The housing holds a worm drive in a wet car door at -30 to 80 °C. Datum: output axis, heights from the base plate's face; the worm runs along y at x = 29.5, height 10.

- Output bush 14 x 12 mm, heights -1 to 11, with a 1.5 mm shaft O-ring above; plate hole 29.6 mm.
- Wheel: 51.2 mm across, heights 4 to 15, 19.1 mm bore to run on the housing.
- Worm bushes: 8 x 6 mm from y = -29, 14 x 8 mm from y = 22. A 6 mm thrust plate and rubber pad lie behind the worm's end, y = -30.
- Motor side: face at y = 43, brush holder 28.7 x 19.7 mm reaching 5.4 mm in, two 3.5 mm screws 46 mm apart. From x = 14 outward the plate ends at y = 31.5 or less, so the housing may reach below its face beyond that edge.
- Steel cover with three tabs, on a 61 x 1.5 mm O-ring.
- 4.8 mm screws from below at (0, -37.5), (44.5, -3.5), (-5, 37.5).
- 10 N m output, 20,000 stalls; 200,000 a year.

Two crossing shafts must keep their distance, so one moulding carries all three bushes. PBT-GF30 takes up little water, which keeps the bores to size in a wet door. A side core along the worm forms its bores and the motor's opening; the wheel's room and the output seat draw up and down.

The drum's wall is 2.6 mm and the sleeves round the worm's bushes 2.3 to 2.5 mm, but 1.9 mm where the side block's hollow cuts into the larger one; these cool evenly enough. The feet's webs, 3 and 3.5 mm, are thicker than the drum's wall and can leave sinks at their roots, clear of every seat. Bush seats are 0.5% under size, a stretch the plastic can bear for good. At stall the worm pushes with 10 N m / 24.8 mm = 400 N, into a closed pocket behind its thrust plate.

The screws go into three bosses 15 mm high, tied in by webs and gussets. The one farthest from the worm has a 3.5 mm web and two 2.4 mm gussets; its life over 20,000 stalls must be tested. Three notches under a ledge take the cover's tabs, and a stepped rim seats the O-ring.

The part in CadQuery (millimetres):

```python
"""Gear housing."""

from math import radians, sin, tan
import cadquery as cq

PLAY = 0.2
PLATE_T = 1.5
WORM_MODULE = 0.8
WHEEL_TEETH = 62
WORM_D = 9.4
WHEEL_R = WORM_MODULE * WHEEL_TEETH / 2
WORM_ENDS = (-30, 31)
THRUST_D = 6
THRUST_T = 1
PAD_T = 3
PAD_SQUEEZE = 0.5
PAD_Y = WORM_ENDS[0] - THRUST_T - PAD_T + PAD_SQUEEZE
WORM_X = WHEEL_R + WORM_D / 2
WORM_Z = 10
DRAFT = 1
DRUM_R, DRUM_TOP = 31.5, 22.6
DRUM_IN_R, DRUM_FLOOR, UNDERSIDE, SPIGOT_R = 28.9, 3.5, 0.3, 14.5
COVER_RING_D = 61
COVER_RING_Z = 20.3
BUSH_Z, BUSH_OD, BUSH_L = -1, 14, 12
END_BUSH_Y, END_BUSH_OD, END_BUSH_L, HUB_BUSH_Y, HUB_BUSH_OD, HUB_BUSH_L = -29, 8, 6, 22, 14, 8
BUSH_SEAT = 0.995  # of the bush's diameter: as much stretch as the plastic bears for good
FEET, FOOT_H = [(0, -37.5), (44.5, -3.5), (-5, 37.5)], 15  # screwed from under the plate
FLANGE_Y = 43
CAN_SCREW_X = 23
FLANGE = [(-33, 0, 4.5), (-11, -12.5, 12), (11, -12.5, 12), (33, 0, 4.5), (11, 12.5, 12), (-11, 12.5, 12)]
BRUSH_ROOM = 29, 20, 7  # width, height, corner
COVER_R = 32.3
SKIRT_Z = 19
TAB_W = 5
FLARE = 0.5
MOUTH_R, SKIRT_GAP = COVER_R + FLARE, 0.4  # the housing's ribs are relieved round the skirt
TAB_ANGLES = (-60, 60, 180)
WHEEL_Z = (4, 15)


def profile(corners, plane="XY", origin=(0, 0, 0)):
    """A closed outline, run anticlockwise; a third number rounds that corner."""
    if sum(a[0] * b[1] - a[1] * b[0] for a, b in zip(corners, [*corners[1:], corners[0]])) < 0:
        corners = corners[::-1]
    outline = cq.Workplane(plane, origin=origin)
    for i, corner in enumerate(corners):
        point, radius = cq.Vector(*corner[:2]), sum(corner[2:])
        start = end = point
        if radius:
            back = (cq.Vector(*corners[i - 1][:2]) - point).normalized()
            ahead = (cq.Vector(*corners[(i + 1) % len(corners)][:2]) - point).normalized()
            half = back.getAngle(ahead) / 2
            start, end = point + back * (radius / tan(half)), point + ahead * (radius / tan(half))
            middle = point + (back + ahead).normalized() * (radius / sin(half) - radius)
        outline = outline.lineTo(start.x, start.y) if i else outline.moveTo(start.x, start.y)
        if radius:
            outline = outline.threePointArc((middle.x, middle.y), (end.x, end.y))
    return outline.close()


def mirrored(corners):
    return corners + [(x, -y, *r) for x, y, *r in reversed(corners)]


def turned(corners, plane="XZ", origin=(0, 0, 0)):
    """A body turned about the plane's y axis."""
    return profile(corners, plane, origin).revolve(360, (0, 0, 0), (0, 1, 0))


def along_worm(corners, x=0):
    return turned(corners, "XY", (WORM_X + x, 0, WORM_Z))


def bar(start, end, width):
    start, end = cq.Vector(*start), cq.Vector(*end)
    side = (end - start).normalized().cross(cq.Vector(0, 0, width / 2))
    return [(p.x, p.y) for p in (start + side, end + side, end - side, start - side)]


def inset(depth):
    """How far a drafted wall leans in over this depth."""
    return depth * tan(radians(DRAFT))


def drafted(corners, low, high):
    """A moulded body that is widest at the worm's height, where the mould parts."""
    outline = profile(corners, origin=(0, 0, WORM_Z))
    parting, drop = outline.val(), WORM_Z - low
    bottom = parting.offset2D(-inset(drop), "intersection")[0].moved(cq.Location((0, 0, -drop)))
    lower = cq.Solid.makeLoft([parting, bottom])
    return outline.extrude(high - WORM_Z, taper=DRAFT).union(cq.Workplane(obj=lower))


def wheel_room():  # round the boss that the wheel turns on
    return turned([(0, DRUM_TOP), (0, 14.6), (9.4, 14.6, 0.5), (9.5, WHEEL_Z[0] - 0.1), (12, WHEEL_Z[0] - 0.1), (12.5, DRUM_FLOOR),
                   (DRUM_IN_R - 0.3, DRUM_FLOOR, 0.4), (DRUM_IN_R, DRUM_TOP)])


def underside_rooms():  # seats of the bush and the O-ring, the side block's hollow and the screws' holes
    seat, tight = BUSH_Z + BUSH_L, BUSH_SEAT * BUSH_OD / 2
    rooms = turned([(0, BUSH_Z), (tight + 0.07, BUSH_Z), (tight, BUSH_Z + 6), (tight, seat), (6.23, seat), (6.17, seat + 2.1), (5.35, seat + 2.1), (5.3, 14.6), (0, 14.6)])
    hollow = profile([(38.2, 5.2, 1), (48.5, 5.2, 1), (54.7, 20.4, 1), (54.7, 28.8, 1), (38.2, 28.8, 1)], origin=(0, 0, UNDERSIDE))
    rooms = rooms.union(hollow.extrude(12.4, taper=DRAFT))
    for x, y in FEET:
        rooms = rooms.union(cq.Workplane(obj=cq.Solid.makeCone(4.2 / 2, 3.9 / 2, FOOT_H, cq.Vector(x, y, 0))))
    return rooms


def worm_room():  # bores for the thrust plate, the worm and its bushes, the brush holder and the motor's screws
    pocket, end, hub = (THRUST_D + PLAY) / 2, BUSH_SEAT * END_BUSH_OD / 2, BUSH_SEAT * HUB_BUSH_OD / 2
    room = along_worm([(0, PAD_Y), (pocket, PAD_Y), (pocket + 0.05, END_BUSH_Y), (end, END_BUSH_Y), (end, END_BUSH_Y + END_BUSH_L), (end + 0.6, -15), (5.9, -12.5),
                       (6.2, HUB_BUSH_Y), (hub, HUB_BUSH_Y), (hub, HUB_BUSH_Y + HUB_BUSH_L), (hub + 0.4, FLANGE_Y), (0, FLANGE_Y)])
    width, height, corner = BRUSH_ROOM
    depth = 7.5
    lean = inset(depth)
    mouth = cq.Sketch().rect(width, height).vertices().fillet(corner)
    bottom = cq.Sketch().rect(width - 2 * lean, height - 2 * lean).vertices().fillet(corner - lean)
    flange = cq.Workplane("XZ", origin=(WORM_X, FLANGE_Y, WORM_Z))
    brushes = flange.placeSketch(mouth, bottom.moved(cq.Location((0, 0, depth)))).loft()
    screws = (
        cq.Workplane("XZ", origin=(WORM_X, FLANGE_Y, WORM_Z))
        .pushPoints([(-CAN_SCREW_X, 0), (CAN_SCREW_X, 0)])
        .circle(3 / 2)
        .extrude(depth)
    )
    return room.union(brushes).union(screws)


# round the brushes, with the flange for the motor
box = drafted([(WORM_X + y, x, *r) for x, y, *r in mirrored([(33, 17, 2), (FLANGE_Y - 3, 17), (FLANGE_Y - 3, 35), (50, 35)])], -3, 23)
box = box.intersect(profile(FLANGE, "XZ", (WORM_X, FLANGE_Y, WORM_Z)).extrude(15))

ribs = cq.Workplane()
for start, end, top in (((29, 9), (40, 9), 19.5), ((WORM_X + 1, 9.5), (WORM_X + 1, 34), 20), *(((41, y), (53, y), 17.5) for y in (17, 21.5, 26))):
    rib = profile(bar(start, end, 1.5), origin=(0, 0, 14)).extrude(top - 14, taper=DRAFT)
    ribs = ribs.union(rib) if ribs.solids().size() else rib
ribs = ribs.cut(turned([(0, SKIRT_Z - SKIRT_GAP), (MOUTH_R + SKIRT_GAP, SKIRT_Z - SKIRT_GAP), (MOUTH_R + SKIRT_GAP + 0.1, DRUM_TOP), (0, DRUM_TOP)]))

spigot = [(0, BUSH_Z), (9.4, BUSH_Z), (9.5, UNDERSIDE), (SPIGOT_R - 2, UNDERSIDE), (SPIGOT_R - 1.9, -PLATE_T), (SPIGOT_R - 0.05, -PLATE_T), (SPIGOT_R, UNDERSIDE)]
ring_seat = [(DRUM_R - 0.15, COVER_RING_Z), (COVER_RING_D / 2 + 0.02, COVER_RING_Z), (COVER_RING_D / 2 - 0.02, DRUM_TOP, 0.4)]
housing = turned([*spigot, (DRUM_R - 0.2, UNDERSIDE, 1.5), (DRUM_R, WORM_Z), *ring_seat, (0, DRUM_TOP)])
for angle in TAB_ANGLES:  # notches for the cover's tabs
    notch = cq.Workplane().center(DRUM_R - 0.2, 0).rect(2.4, TAB_W + 3.2).extrude(WORM_Z, taper=DRAFT)
    housing = housing.cut(notch.rotate((0, 0, 0), (0, 0, 1), angle))
housing = housing.union(along_worm([(0, -36), (6.2, -36, 1.5), (6.6, -17), (8.5, -13), (8.5, HUB_BUSH_Y - 3), (9.3, HUB_BUSH_Y - 2), (9.3, 34), (0, 34)]))
housing = housing.union(box)
for side in (1, -1):
    housing = housing.union(along_worm([(0, 35.5), (4, 35.5, 0.5), (4, FLANGE_Y), (0, FLANGE_Y)], side * CAN_SCREW_X))
housing = housing.union(drafted([(35, 3), (50, 3, 3), (57, 20, 3), (57, 31, 2), (35, 31)], UNDERSIDE, 15))
for x, y in FEET:
    foot = [(0, 0), (5 - inset(WORM_Z), 0), (5, WORM_Z), (5 - inset(FOOT_H - WORM_Z), FOOT_H), (0, FOOT_H)]
    housing = housing.union(turned(foot, origin=(x, y, 0)))
for web in (((0, -33.5), (0, -30)), ((41, -3.5), (36, -3.5)), ((44.5, 0), (44.5, 4))):  # tie the feet in
    housing = housing.union(drafted(bar(*web, 3), 1, FOOT_H - 1))
for gusset in (((-3, -37), (-13, -27)), ((3, -37), (9, -28.5))):
    housing = housing.union(drafted(bar(*gusset, 1.8), 3, FOOT_H - 2))
for start, end, width in (((-4.5, 34), (-4, 29), 3.5), ((-7.5, 37), (-15, 25.5), 2.4), ((-2, 37.5), (5, 29), 2.4)):  # the far foot's web and gussets
    housing = housing.union(drafted(bar(start, end, width), UNDERSIDE, FOOT_H - 2))
housing = housing.union(ribs)
# pad over the worm's end bush
pad = cq.Solid.makeCone(3.4, 3.4 - inset(7.5), 7.5, cq.Vector(WORM_X, -28, WORM_Z))
housing = housing.union(cq.Workplane(obj=pad))
housing = housing.cut(wheel_room()).cut(underside_rooms()).cut(worm_room())

result = housing
```
